A 6 kg battery, 180 mm wide, must stay down when its robot jolts or tips over, yet come out by hand. Two pillars with M5 studs stand 100 mm either side of its middle, their shoulders 5.5 mm above its top, and wing nuts go on the studs; an 8 mm foam pad fills the gap to the battery, two carrying handles leave 80 mm free between them, and a hatch closes 27.5 mm above the battery. Allow 180 N upward, three times the battery's weight, in a dry compartment, for 200 robots a year.

A flat bar across both pillars is enough: 3 mm DC01, cut by laser to 220 × 40 mm and zinc plated. The pillars' shoulders stop it, so the nuts can be tightened hard while the foam is squeezed only from 8 to 5.5 mm.

As a beam over 200 mm under a spread load of 180 N, it sees 180 × 0.2 / 8 = 4.5 N m. Its section modulus is 40 × 3² / 6 = 60 mm³, so the stress is 75 MPa, well inside mild sheet's yield. It bows about 1 mm, less than the foam's 2.5 mm squeeze, so the battery stays held.

The 40 mm width leaves 20 mm to each handle. Holes of 6.5 mm for M5 let it drop over pillars that lean a little, and the corners are rounded to 5 mm for the hands.

CAD program (CadQuery, mm):

```python
"""Battery strap. Lies on two pillars, which set the squeeze of its pad."""

import cadquery as cq

BOTH = (1, -1)
LOOSE = {3: 4, 4: 5.3, 5: 6.5}  # where a screw meets a weldment
PLATE = 3
BATTERY_Y = 65
STRAP_W = 40
STRAP_L = 220
PILLAR_X = 100
PILLARS = [(side * PILLAR_X, BATTERY_Y) for side in BOTH]

strap = (
    cq.Workplane("XY")
    .box(STRAP_L, STRAP_W, PLATE, centered=(True, True, False))
    .edges("|Z")
    .fillet(5)
    .faces(">Z")
    .workplane(origin=(0, 0, PLATE))
    .pushPoints([(x, 0) for x, _ in PILLARS])
    .hole(LOOSE[5])
)

result = strap
```
